On our stacker's lift, two chains run over sheaves on the ram. This part holds their fixed ends and steadies the ram's barrel. Origin: the ram's axis; +x points to the bulkhead, whose face is at x = 96.

- Chain anchors: M16 bolts at x = 50, y = ±80, each pulled up by 7.5 kN.
- Barrel: 60 mm diameter, gripped against this part by a separate half clamp with two M8 x 55 screws along x, at y = ±40. The clamp takes up 41 mm of each screw.
- A 20 mm guide rod stands on top at x = 46, y = 0, held from below by an M8 screw.

The carriage travels past. Between |y| = 148 and 265 an arm and cables on it come as far as x = 46; nearer the middle everything on it stays behind x = -9. The beam must never be touched by them. On the bulkhead an upright cable trough, 20 mm deep, runs past the beam from y = -242 to -282, and the carriage's cable hangs in a loop out of it; the beam must end short of both. One per truck, 400 a year.

The anchors pull up with 15 kN, 46 mm from the bulkhead: 0.69 kN m. I spread that over a weld 468 mm long. At 20 mm of thickness the section there has W = 31,200 mm³ and sees 22 MPa, so the plate stays stiff under the chains. The thickness also gives the M8 clamp threads 6 mm of steel above and below them in the edge.

The wide part is only 36 mm deep, from x = 60 to the bulkhead, so the passing arm clears it by 14 mm. It ends at y = ±234, 8 mm short of the cable trough. The middle reaches out to the ram and tapers to 220 mm.

The barrel lies in half of a 60 mm bore. The edge stops at x = 1, short of the barrel's middle, so the clamp can close on the barrel before steel meets steel.

Laser-cut S355 suits this flat shape, with 17 mm holes for the anchors and 9 mm for the rod's screw. The outline's edges are broken by 0.3 mm.

The part in CadQuery (millimetres):

```python
"""Anchor beam."""

import cadquery as cq

SIDES = (-1, 1)  # right, left
CLEAR = {3: 3.4, 4: 4.5, 5: 5.5, 6: 6.6, 8: 9, 10: 11, 16: 17}  # ISO 273, medium; M16 fine
PITCH = {3: 0.5, 4: 0.7, 5: 0.8, 6: 1, 8: 1.25, 10: 1.5, 16: 2}
RUN_OUT = 3  # a blind hole's core goes so much deeper than its thread
DEBURR = 0.3  # edge break on plates that a hand meets and the tumbler cannot take
WALL_X = 192
RAM_X = 96
RAM_D = 60
CHAIN_R = 50
CHAIN_Y = 80
BEAM_T = 20
CLAMP_Y = 40
STAY_X = 46


def bore(d, depth, points, plane):
    """Round cutters that go from a plane along its normal."""
    return cq.Workplane(plane).pushPoints(points).circle(d / 2).extrude(depth)


depth = WALL_X - RAM_X
half = [(1, 110), (depth - 36, 150), (depth - 36, 234), (depth, 234)]
beam = (
    cq.Workplane("XY")
    .polyline(half + [(x, -y) for x, y in reversed(half)])
    .close()
    .extrude(BEAM_T)
)
for (x, y), r in zip(half, (10, 20, 5)):
    for s in SIDES:
        corner = cq.selectors.NearestToPointSelector((x, s * y, BEAM_T / 2))
        beam = beam.edges("|Z").edges(corner).fillet(r)

# the outline's edges are broken, those of the bolt holes are not
beam = beam.cut(bore(RAM_D, BEAM_T, [(0, 0)], cq.Plane.XY()))
beam = beam.faces("|Z").edges().chamfer(DEBURR)

beam = beam.cut(bore(CLEAR[16], BEAM_T, [(CHAIN_R, s * CHAIN_Y) for s in SIDES], cq.Plane.XY()))
beam = beam.cut(bore(CLEAR[8], BEAM_T, [(STAY_X, 0)], cq.Plane.XY()))

# tapped holes for the clamp
clamp_face = cq.Plane.YZ(origin=(1, 0, BEAM_T / 2))
clamp_points = [(s * CLAMP_Y, 0) for s in SIDES]
beam = beam.cut(bore(8, 18, clamp_points, clamp_face))
beam = beam.cut(bore(8 - PITCH[8], 18 + RUN_OUT, clamp_points, clamp_face))

result = beam
```
